Design the tread for the two drive wheels of an indoor robot that runs at up to 1.5 m/s and often turns on the spot. It sits on an aluminium rim of 110 mm diameter, which is available before the tread is made. Measured from the tread's middle, the rim reaches 19.5 mm inboard and 38.5 mm outboard, and has two grooves 4 mm wide and 0.6 mm deep, centred 7 mm to either side. The axle is 60 mm above the floor. Each wheel normally carries 165 N and drives with up to 100 N; 824 N may come on it when the suspension bottoms. The floors are dry, at 10 to 35 °C, and 400 treads are needed a year.

The tread must grip, wear slowly and stay on a smooth metal ring. TPU moulded straight onto the blasted and primed rim does this without a separate fitting step. It also fills the two grooves, so two ribs of 4 x 0.6 mm back up the bond against side forces.

The width is 38 mm, which uses the inboard length of the rim and leaves 0.5 mm there to the rim's end. The thickness is 5 mm in the middle, which gives the 60 mm radius.

The outside is crowned by 1 mm, from 60 mm radius in the middle to 59 at the edges. Under the normal 165 N the tread then bears mostly near its middle and scrubs less as the robot turns. The crown also lets the mould part there, since the surface falls away to both sides. The outer edges are rounded by 2 mm.

The model, in OpenSCAD:

```openscad
// Tyre. The axle is z, which points outboard; z = 0 lies 39.5 mm inboard of the tread's middle.

$fn = 192;

WHEEL_D = 120;
TRACK = 375;
TREAD_W = 38;
AXLE_Z = WHEEL_D / 2;
FLANGE_X = 148;
WHEEL_RIM_D = 110;
TYRE_KEY = [4, 0.6];  // wide, deep
TYRE_KEY_PITCH = 14;
SIDES = [1, -1];
TYRE_KEYS = [for (side = SIDES) TRACK / 2 - FLANGE_X + (side * TYRE_KEY_PITCH - TYRE_KEY[0]) / 2];

middle = TRACK / 2 - FLANGE_X;
half = TREAD_W / 2;
crown = 1;  // the tread's middle stands this far above its edges
crown_r = (half * half + crown * crown) / (2 * crown);
edge_r = 2;
eps = 0.01;

module tyre_keys() {
    wide = TYRE_KEY[0];
    deep = TYRE_KEY[1];
    for (z = TYRE_KEYS)
        translate([WHEEL_RIM_D / 2 - deep, z])
            square([deep + eps, wide]);
}

module section() {
    difference() {
        // crowned tread with rounded edges
        offset(r = edge_r) offset(delta = -edge_r)
            intersection() {
                translate([AXLE_Z - crown_r, middle])
                    circle(crown_r, $fn = 720);
                translate([0, middle - half])
                    square([AXLE_Z + 1, TREAD_W]);
            }
        // seat on the wheel's rim
        translate([-eps, middle - half - eps])
            square([WHEEL_RIM_D / 2 + eps, TREAD_W + 2 * eps]);
    }
}

rotate_extrude() {
    section();
    tyre_keys();
}
```
